The last gear of a robot vacuum cleaner's wheel drive passes up to 0.73 N m to a steel axle. Measured outboard from the ball bearing's face, whose inner ring is 10.6 mm across, a 12-tooth, module 0.8 pinion of glass-filled nylon, its 20° teeth shifted outward by 0.3 module, 18.87 mm from the axle, runs from 6.1 to 12.7 mm and must drive it at 35 to 12; the axle's 8 mm shank ends at 8.4 mm in a hexagon head, 10 mm across flats and 2.8 mm thick, and a fixed boss 11 mm across, which holds the bush for the axle's end, begins at 11.8 mm. In one piece with the pinion, a wheel 25.4 mm across runs from 2.5 to 6.1 mm and leaves a radius of 6.1 mm free about the axle's centre. The case's wall leaves an 11.6 mm hole next to the bearing, and 200,000 gears are needed a year.

Peak torque puts 0.73 / 0.014 = 52 N on the teeth, so the 35-tooth rim gets a full 6 mm face. Acetal runs well against the nylon pinion and holds its size in damp air; at this volume it is injection moulded.

The torque leaves through a hexagonal socket, 0.05 mm tight on the axle's head, so reversing causes no knock. The socket's hub is 15.6 mm across. Outside the head it opens into a 12.6 mm recess that turns freely round the fixed boss, which lets gear and bush overlap in length.

Toward the bearing a sleeve passes through the case's wall. It is 10.6 mm across at its end, so it touches only the inner ring and sets the gear's position. The wheel is cored to a 1.6 mm web to keep the rim round.

The part in CadQuery (millimetres):

```python
"""Output gear. Its axis is z, which points inboard; the ball bearing's face lies at z = -23.5."""

import math
import cadquery as cq

DRAFT = 1
RIB_DRAFT = 0.6
LEAD_IN = 0.3
ROOT_R = 0.5
FLOOR_Z = -25
BEARING_BORE = 8
INNER_RING_D = 10.6
BEARING_Z = -23.5
STAGES = [(0.5, 12, 30), (0.5, 14, 38), (0.6, 13, 41), (0.8, 12, 35)]
SHIFT, BACKLASH, PRESSURE_ANGLE = 0.3, 0.2, 20  # shift and backlash in modules
LAST = (-30.2, -36.2)
GEAR_WEB = 1.6
GEAR_RIM = 1.7
SLEEVE_D, OUTPUT_HUB_D, SOCKET_HUB_D, SOCKET_RECESS_D = INNER_RING_D, 11.2, 15.6, 12.6
AXLE_D = BEARING_BORE + 0.005
HEAD_AF = 10
OUTPUT_PRESS = 0.05
HEAD_Z = (-34.7, -31.9)


def polar(radius, angle):
    return radius * math.cos(math.radians(angle)), radius * math.sin(math.radians(angle))


def boss(d, z0, z1, angle=RIB_DRAFT):
    """Round boss along z, d across at z0 and narrowing toward z1."""
    return cq.Workplane("XY", origin=(0, 0, z0)).circle(d / 2).extrude(z1 - z0, taper=angle)


def hexagon(across_flats, z0, z1, angle=0):
    return (
        cq.Workplane("XY", origin=(0, 0, z0))
        .polygon(6, across_flats / math.cos(math.pi / 6))
        .extrude(z1 - z0, taper=angle)
    )


def root_radius(module, teeth, shift):
    return module * (teeth / 2 - 1.25 + shift)


def toothed(module, teeth, shift, z0, z1):
    """Involute spur teeth with fully rounded roots between two levels, one tooth on +x."""
    pressure = math.radians(PRESSURE_ANGLE)
    base = module * teeth / 2 * math.cos(pressure)
    root = root_radius(module, teeth, shift)
    tip = module * (teeth / 2 + 1 + shift)
    at_base = (math.pi / 2 + 2 * shift * math.tan(pressure) - BACKLASH / 2) / teeth + math.tan(pressure) - pressure

    def flank(radius, centre, way):
        roll = math.acos(min(base / radius, 1))
        return polar(radius, centre + way * math.degrees(at_base - math.tan(roll) + roll))

    foot, pitch = max(base, root + 0.55 * module), 360 / teeth
    middle = (foot + tip) / 2
    outline = cq.Workplane("XY", origin=(0, 0, z0)).moveTo(*flank(foot, 0, -1))
    for centre in (k * pitch for k in range(teeth)):
        outline = (
            outline.threePointArc(flank(middle, centre, -1), flank(tip, centre, -1))
            .threePointArc(polar(tip, centre), flank(tip, centre, 1))
            .threePointArc(flank(middle, centre, 1), flank(foot, centre, 1))
            .threePointArc(polar(root, centre + pitch / 2), flank(foot, centre + pitch, -1))
        )
    return outline.close().extrude(z1 - z0)


def gear_wheel(stage, outer_z, inner_z, hub_d):
    """The wheel of a stage, cored out from its outer face to a web."""
    module, _, teeth = STAGES[stage]
    rim = root_radius(module, teeth, -SHIFT) - GEAR_RIM
    web = inner_z - GEAR_WEB
    core = (
        cq.Workplane("XZ")
        .polyline([(hub_d / 2, outer_z), (rim, outer_z), (rim - 0.2, web), (hub_d / 2 + 0.2, web)])
        .close()
        .revolve(360, (0, 0), (0, 1))
        .edges(">Z")
        .fillet(ROOT_R)
    )
    return toothed(module, teeth, -SHIFT, outer_z, inner_z).cut(core)


gear = (
    gear_wheel(3, LAST[1], LAST[0], SOCKET_HUB_D)
    .union(boss(OUTPUT_HUB_D, LAST[0], FLOOR_Z - 0.4))
    .union(boss(SLEEVE_D, FLOOR_Z - 0.4, BEARING_Z))
)

# Room for the bush's boss, the socket of the axle's head, and the bore that is pressed onto its shank
bore_d = AXLE_D - OUTPUT_PRESS
gear = (
    gear.cut(boss(SOCKET_RECESS_D, LAST[1], HEAD_Z[0], DRAFT))
    .cut(hexagon(HEAD_AF - OUTPUT_PRESS, *HEAD_Z))
    .cut(hexagon(HEAD_AF + 2 * LEAD_IN, HEAD_Z[0], HEAD_Z[0] + 1.5 * LEAD_IN, 45))
    .cut(boss(bore_d, HEAD_Z[1], HEAD_Z[1] + 3, 0))
    .cut(boss(bore_d + 2 * LEAD_IN, HEAD_Z[1], HEAD_Z[1] + 1.5 * LEAD_IN, 45))
    .cut(boss(bore_d, HEAD_Z[1] + 3, BEARING_Z, -RIB_DRAFT))
)

result = gear
```
